Twenty-four a year of a short, stiff arm segment that joins two bought rotary actuators at right angles.

Both actuators are 74.5 mm across where they are held, over 14 mm of length, with six radial M3 threads 5 mm from the joint's face. Behind that each has a 54 mm boss, up to 30 mm from the face. Where two segments meet, a split plastic band, 85.2 mm across, hides the screws: it is sprung onto an 82 mm ring on one segment, clears the same ring on the other, and reaches 9.6 mm to either side of the joint's face. The first one's axis is z, and its joint face is the plane z = 0, with the segment on the plus side. The second one's axis is x; it meets the first axis, and its joint face is at x = 122.

A flat cable runs from one actuator to the other inside. On the minus side of z = 0 the neighbouring segment, rounded to a radius of 43 mm about the z axis, swings ±133 degrees from straight. It is another of these, turned over, so from about 70 mm out its far end reaches across to the plus side, by up to 43 mm.

The segment carries up to 30.5 N m in bending or twist. It hangs on an outstretched arm, so every gram counts.

Light, hollow and with two sockets at right angles: a cutter can't reach that inside, so the segment is an investment casting in A356 with walls of 1.5 mm. Only the sockets are bored afterwards, to 74.6 mm.

Round each socket the metal thickens to a ring of 82 mm, 3.7 mm thick, which gives the countersunk heads of the six radial screws something to bear on.

Between them the shell narrows to a throat about 52 mm wide and 33 mm high. There 30.5 N m of bending makes about 30,500 / 1,620 = 19 MPa, and the same twist about 8 MPa. The wall is thus set by what can be cast, and not by strength.

The underside stays above the joint plane until about 70 mm from the bending axis, and only then drops to the full round of the second socket. That leaves the neighbour's 43 mm dome free to swing. At 133 degrees the two far ends stand 47 degrees apart. They come closest about 97 mm out, where each is 39 mm to a side, and clear each other by 2 × (97 sin 23.5° − 39 cos 23.5°) = 5.8 mm. The hollow runs from socket to socket, so the flat cable has a smooth way through.

CAD program (CadQuery, mm):

```python
"""Shoulder link."""

import math
import cadquery as cq

SHOULDER_LINK = 122
CLEARANCE = {2: 2.4, 2.5: 2.9, 3: 3.4, 4: 4.5, 5: 5.5, 6: 6.6}
SUNK_HEAD = {3: 6.72, 4: 8.96, 5: 11.2}  # ISO 10642
SEAM = 0.5  # half the gap at a joint or between covers
SINK = 0.2  # a countersunk head on a round face lies this deep
PILOT_PLAY = 0.1  # between a pilot and its bore
LARGE = (74.5, 14, 54, 30, 26, 82, 20, 6)
ARM_SCREW_AT = 5
CAST_WALL = 1.5  # by the actuator in a link's dome
SHOULDER_ROWS = ((-42.5, 42.5, 8, 48, (2.3, 3), 15), (6, 42, 8, 48, (2.3, 3), 15), (28, 35, 10, 47, (2.3, 3), 19), (46, 28, 13, 45, (2.3, 2.6), 26), (62, 26, 11, 44, (2.2, 2.2), 27),
                 (76, 27, -4, 43, (2.1, 2), 22), (86, 32, -24, 42.5, (2, 2), 13), (97, 39, -38, 42.5, (2, 2), 4), (111.5, 42.5, -42.5, 42.5, (2, 2), 0))


def countersink(m, depth):
    """The tool for a countersunk screw along X, with its x out of the material."""
    head, hole = SUNK_HEAD[m], CLEARANCE[m]
    points = [(1, 0), (1, head / 2 + 1), ((hole - head) / 2, hole / 2), (-depth, hole / 2), (-depth, 0)]
    return cq.Workplane("XY").polyline(points).close().revolve(360, (0, 0), (1, 0)).val()


def section(x, half, low, high, fullness, mid):
    """The outline across X at x: widest at height mid; fullness 2 is an ellipse, 3 a full oval."""
    edges = []
    for rise, power in zip((high - mid, low - mid), fullness):
        turns = [k * math.pi / 400 for k in range(401)]
        fine = [cq.Vector(x, half * math.copysign(abs(math.cos(t)) ** (2 / power), math.cos(t)), mid + rise * (math.sin(t) ** (2 / power) if 0 < k < 400 else 0)) for k, t in enumerate(turns)]
        run = [0]
        for a, b in zip(fine, fine[1:]):
            run.append(run[-1] + (b - a).Length)
        points = [fine[0]]
        for k in range(1, 12):
            s = run[-1] * k / 12
            i = sum(r <= s for r in run) - 1
            points.append(fine[i] + (fine[i + 1] - fine[i]) * ((s - run[i]) / (run[i + 1] - run[i])))
        points.append(fine[-1])
        ways = [cq.Vector(0, 0, way * rise).normalized() * (run[-1] / 12) for way in (1, -1)]
        edges.append(cq.Edge.makeSpline(points, tangents=ways, parameters=list(range(13)), scale=False))
    return cq.Wire.assembleEdges(edges)


def evenly(rows, count=30):
    """Rows at even steps, on curves that pass through the given ones and never overshoot them."""
    flat = [(*r[:4], *r[4], r[5]) for r in rows]
    steps = [math.hypot(b[0] - a[0], max(abs(v - u) for u, v in zip(a[1:4], b[1:4]))) for a, b in zip(flat, flat[1:])]
    rates = [[(v - u) / h for u, v in zip(a, b)] for a, b, h in zip(flat, flat[1:], steps)]
    slopes = [rates[0], *([2 * p * q / (p + q) if p * q > 0 else 0 for p, q in zip(a, b)] for a, b in zip(rates, rates[1:])), rates[-1]]
    out = []
    for i in range(count):
        s, k = i * sum(steps) / (count - 1), 0
        while k < len(steps) - 1 and s > steps[k]:
            s, k = s - steps[k], k + 1
        t, h = s / steps[k], steps[k]
        r = [(1 + 2 * t) * (1 - t) ** 2 * a + t * (1 - t) ** 2 * h * p + t * t * (3 - 2 * t) * b + t * t * (t - 1) * h * q for a, b, p, q in zip(flat[k], flat[k + 1], slopes[k], slopes[k + 1])]
        out.append((*r[:4], (r[4], r[5]), r[6]))
    return out


def spoon(rows, wall=0.0):
    """A smooth body along X that starts in a dome about the Z axis; with wall, the room inside it."""
    if wall:
        slope = lambda k, i: (rows[min(k + 1, len(rows) - 1)][i] - rows[max(k - 1, 0)][i]) / (rows[min(k + 1, len(rows) - 1)][0] - rows[max(k - 1, 0)][0])
        rows = [(r[0] + wall * (k == 0), *(r[i] + way * wall * math.hypot(1, slope(k, i)) for i, way in ((1, -1), (2, 1), (3, -1))), *r[4:]) for k, r in enumerate(rows)]
    x, half, low, high, fullness, mid = rows[0]
    dome = [(x * math.sqrt(1 - f * f), half * f, mid + (low - mid) * f, mid + (high - mid) * f, fullness, mid) for f in (0.12, 0.2, 0.3, 0.4, 0.5, 0.6, 0.7, 0.8, 0.87, 0.93, 0.97, 0.99, 1)]
    return cq.Workplane(obj=cq.Solid.makeLoft([section(*r) for r in evenly([*dome, *rows[1:]])]))


def collar_sizes(size):
    """Bore of a socket, length of its ring and its whole depth, both from the joint's plane."""
    return size[0] + PILOT_PLAY, size[6] / 2 + SEAM, size[1] + 2


def arm_socket(link, size, plane):
    bore, _, depth = collar_sizes(size)
    points = [(0, SEAM), (bore / 2 + 0.4, SEAM), (bore / 2, SEAM + 0.4), (bore / 2, depth + 0.5), (0, depth + 0.5)]
    pilot = cq.Workplane("XZ").polyline(points).close().revolve(360, (0, 0), (0, 1)).val()
    screw = countersink(3, 5)
    screws = (
        cq.Workplane(plane)
        .workplane(offset=ARM_SCREW_AT)
        .polarArray(size[5] / 2 - SINK, 180 / size[7], 360, size[7])
        .eachpoint(lambda loc: screw.moved(loc), True)
    )
    return link.cut(cq.Workplane(obj=pilot.moved(plane.location))).cut(screws)


def link_outside(rows, size, dome, tube):
    ring = collar_sizes(size)[1]
    return (
        spoon(rows)
        .union(cq.Workplane(dome).workplane(offset=SEAM).circle(size[5] / 2).extrude(rows[0][5] - SEAM))
        .union(cq.Workplane(tube).transformed(rotate=(0, 0, 20), offset=(0, 0, SEAM)).circle(size[5] / 2).extrude(ring - SEAM))
    )


def link_room(rows, size, dome, tube):
    """The hollow of a link, short of the rings in which its sockets lie."""
    room = spoon(rows, CAST_WALL)
    for plane in (dome, tube):
        room = room.cut(cq.Workplane(plane).circle(size[5] / 2 + 1).extrude(collar_sizes(size)[1] + CAST_WALL))
    return room


def cast_link(rows, length, size):
    """A shell with a socket in its dome, for a bending joint, and one in its tube, for a rolling joint."""
    dome = cq.Plane(origin=(0, 0, 0), xDir=(1, 0, 0), normal=(0, 0, 1))
    tube = cq.Plane(origin=(length, 0, 0), xDir=(0, 0, 1), normal=(-1, 0, 0))  # z into the link from its rolling joint
    link = link_outside(rows, size, dome, tube).cut(link_room(rows, size, dome, tube))
    for plane in (dome, tube):
        link = arm_socket(link, size, plane)
    return link


result = cast_link(SHOULDER_ROWS, SHOULDER_LINK, LARGE)
```
